A cargo cradle under a drone stands on two ground rods, and two cross members join these to the rest. Each cross member also carries half of the cargo. Distances are from its middle:

- ±160 mm: the cradle's side rails lie on top, each with one vertical M4 bolt.
- ±267 mm: the ground rods, 10 mm in diameter, lie underneath, each with one vertical M3 bolt.
- ±60 mm: two aluminium runners, 24 mm wide, are welded on top. The cargo box slides on them.

In a hard landing each ground rod pushes up with 161 N, the box presses with 49 N on each runner, and the side rails bring the rest. The cradle is used on wet fields. A year's work is 24 cradles with two members each, so 48.

Flat faces are needed above and below, and the runners ask for a weldable alloy. Stock 15 × 15 × 1.5 square tube in 6061-T6 gives both. It is sawn to 549 mm, which covers the ground rods' bolts with 7.5 mm at each end, and drilled in a jig.

The moment is largest at the runners: 161 × 0.207 − 112 × 0.1 = 22 N m. On 332 mm³ that is 67 MPa. Welding softens 6061 to a yield of about 105 MPa, so this place governs, and thinner tube would leave little margin.

At the side rails the moment is 17 N m, on about 200 mm³ beside the holes: 87 MPa, in metal that keeps its full temper. The upper wall is opened to 8.2 mm there, for a sleeve that stops the bolt from crushing the tube. The end holes are 3.4 mm, straight through.

The part in CadQuery (millimetres):

```python
"""Cross rod."""

import cadquery as cq

CLEAR = {3: 3.4, 4: 4.5, 5: 5.5, 6: 6.6, 8: 8.5}
TUBE_PLAY = 0.1
BAR_WALL = 1.5
BAR_CORNER = 0.5
CRUSH_D = 8
BOOM = 15
CRADLE_RAIL_X = 160
ROD_X = 267
BOTH = (-1, 1)

length = 2 * ROD_X + BOOM
bore = BOOM - 2 * BAR_WALL
depth = BAR_WALL + 3
stations = [(side * CRADLE_RAIL_X, 0) for side in BOTH]
ends = [(side * ROD_X, 0) for side in BOTH]

top = cq.Workplane("XY", origin=(0, 0, BOOM / 2))
bottom = cq.Workplane("XY", origin=(0, 0, -BOOM / 2))

# A length of tube along x
rod = (
    cq.Workplane("XY")
    .box(length, BOOM, BOOM)
    .edges("|X")
    .fillet(BAR_CORNER)
    .cut(cq.Workplane("XY").box(length, bore, bore))
)

# Holes for bolts whose crush sleeves go in from the top, and stand on the far wall
rod = rod.cut(top.pushPoints(stations).circle(CRUSH_D / 2 + TUBE_PLAY).extrude(-depth))
rod = rod.cut(bottom.pushPoints(stations).circle(CLEAR[4] / 2).extrude(depth))

# Bolt holes through both walls at the ends
rod = rod.cut(top.pushPoints(ends).circle(CLEAR[3] / 2).extrude(-BOOM))

result = rod
```
